The stern of an underwater drone holds foam, leads and two battery pods. A cover has to smooth it over and keep lines out. 20 a year.

Datum: on the centre plane, at the height and line of the front pair of posts.
- Posts with M4 threads facing up: 86 mm each side at the datum; 72 mm each side, 81 mm aft.
- Foam reaches 36 mm up, within 68 mm of the centre; it narrows aft and ends 81 mm aft. A lower layer, 14.5 mm up, spreads to 106 mm from the centre and ends 117 mm aft. Both leave the posts free.
- The deck covers end on lines from 167 mm ahead at the centre to 126 mm ahead at 112 mm out, and straight across beyond that. A centre strip 56 mm wide ends 29 mm ahead.
- Two thruster ducts, 106 mm across and 48 mm long, are centred 145 mm out, 73 mm ahead and 48 mm down. Their tops lean 28 degrees outboard and 35 degrees forward. Keep 6 mm clear.
- A 5 mm tether rises on the centre plane, 25 mm aft.
- The pods pull out aft; their tops are 9 mm below the datum.
- Sun, sea water, handling only.

No thrust or pressure reaches this cover, so a 2.5 mm skin is enough. At twenty a year a forming mould doesn't pay. It is printed as it sits, with the supports on the hidden side. PETG warps little on a piece 268 mm wide.

The back is crowned and reaches 52 mm above the datum, over the foam. The sides come down to 26 mm below it, and the rear is open for the pods.

Four hollow columns, 14 mm across, reach from the skin to the posts. Each has a 9 mm well, so the screw heads sit deep, where no line catches, and 2.5 mm of plastic lies under each head.

The front edge follows the deck covers with a 0.5 mm seam, and a slot takes the centre strip. Notches on both sides cut the cover back to 92 mm from the centre beside the ducts, which leaves about 9 mm. The tether passes a slot 12 mm wide and 36 mm long, so it can swing fore and aft.

CAD program (FreeCAD, mm):

```python
"""Tail cover. X runs to port, y aft and z up; the brief's datum lies at y = 535, z = 50."""

import FreeCAD as App
import Part
from FreeCAD import Vector

SIDES = (-1, 1)  # starboard, port
UP = Vector(0, 0, 1)
FORE = Vector(0, -1, 0)
LENGTH = 750
CLEAR = {2.5: 2.9, 3: 3.4, 4: 4.5, 5: 5.5, 6: 6.6}
HEAD = {2.5: 4.5, 3: 5.5, 4: 7, 5: 8.5, 6: 10}  # ISO 4762
SKIN = 2.5
DECK_SKIRT = 44
DECK_REAR = [(0, 368), (130, 416)]
SPINE_PLAN = [(18, 193), (28, 262), (28, 506)]
SEAM = 0.5
TAIL_ROWS = [
    (370, 118, 62, 62, 82, 88),
    (445, 120, 62, 66, 88, 98),
    (525, 134, 48, 68, 90, 102),
    (600, 116, 48, 66, 83, 95),
    (640, 112, 40, 62, 70, 81),
    (668, 104, 28, 56, 48, 55),
]
TAIL_SKIRT, TAIL_SCREWS, TAIL_POST_Z = 24, [(86, 535), (72, 616)], 50


def screw_wells(shape, places, size, grip, rise, play=2):
    """Clearance holes under the heads at these places, and the room above them."""
    for p in places:
        shape = shape.cut(Part.makeCylinder(CLEAR[size] / 2, grip, p - UP * grip))
        shape = shape.cut(Part.makeCylinder((HEAD[size] + play) / 2, rise, p))
    return shape


def block(x0, x1, y0, y1, z0, z1):
    return Part.makeBox(x1 - x0, y1 - y0, z1 - z0, Vector(x0, y0, z0))


def outline(points, z=0):
    """A level polygon at height z."""
    corners = [Vector(x, y, z) for x, y in points]
    return Part.Face(Part.makePolygon(corners + corners[:1]))


def both_sides(points):
    """A half outline, x from the middle, completed by its mirror image."""
    return [*points, *[(-x, y) for x, y in reversed(points)]]


def line(a, b):
    return Part.LineSegment(a, b).toShape()


def arc(a, b, bulge):
    """An arc across the vehicle from a to b that stands out by bulge to the left."""
    middle = (a + b) * 0.5 + FORE.cross(b - a).normalize() * bulge
    return Part.Arc(a, middle, b).toShape()


TAIL_HOLES = [Vector(s * x, y, TAIL_POST_Z) for x, y in TAIL_SCREWS for s in SIDES]


def tail_section(y, half, skirt, foot_x, foot_z, crown, inset):
    half, low = half - inset, TAIL_SKIRT - 10 - inset
    base = Vector(half, y, low)
    knee = Vector(half, y, skirt - 0.5 * inset)
    foot = Vector(foot_x - 0.4 * inset, y, foot_z - inset)
    brow = Vector(foot.x - 8, y, foot.z + 0.62 * (crown - foot_z))

    def other(p):
        return Vector(-p.x, p.y, p.z)

    return Part.Wire([
        line(other(base), other(knee)),
        arc(other(knee), other(foot), 5),
        line(other(foot), other(brow)),
        arc(other(brow), brow, crown - inset - brow.z),
        line(brow, foot),
        arc(foot, knee, 5),
        line(knee, base),
        line(base, other(base)),
    ])


def tail_loft(inset):
    return Part.makeLoft([tail_section(*row, inset) for row in TAIL_ROWS], True, False, False, 8)


TETHER_SLOT = (0, 560)

rear = TAIL_ROWS[-1][0] - 2

room = tail_loft(SKIN)
room = room.cut(block(-150, 150, rear - SKIN, LENGTH, 0, 100))  # leaves a lip round the rear edge
room = room.fuse(Part.Face(tail_section(*TAIL_ROWS[-1], SKIN)).extrude(FORE * (3 * SKIN)))
for p in TAIL_HOLES:
    room = room.cut(Part.makeCylinder(14 / 2, 50, p))

cover = tail_loft(0).cut(room)

slot = SPINE_PLAN[-1][0] + SEAM
(x0, y0), (x1, y1) = DECK_REAR
plan = [
    (slot, SPINE_PLAN[-1][1] + SEAM),
    (slot, y0 + (y1 - y0) * slot / x1),
    (x1, y1),
    (x1 + 10, y1),
    (x1 + 10, rear),
]
cover = cover.common(outline(both_sides(plan), TAIL_SKIRT).extrude(UP * 100))

notch = [(145, 400), (122, 400), (92, 426), (92, 488), (122, 522), (145, 522)]
for s in SIDES:  # room for the aft flank thrusters
    cover = cover.cut(outline([(s * x, y) for x, y in notch]).extrude(UP * 100))

cover = cover.cut(block(-150, 150, 360, 440, 0, DECK_SKIRT))

x, y = TETHER_SLOT
tether = block(x - 6, x + 6, y - 18, y + 18, 0, 110)
tether = tether.makeFillet(5.5, [e for e in tether.Edges if e.Length > 100])
cover = cover.cut(tether)

cover = screw_wells(cover, [p + UP * SKIN for p in TAIL_HOLES], 4, SKIN, 45)

result = cover.removeSplitter()
Part.show(result)
```
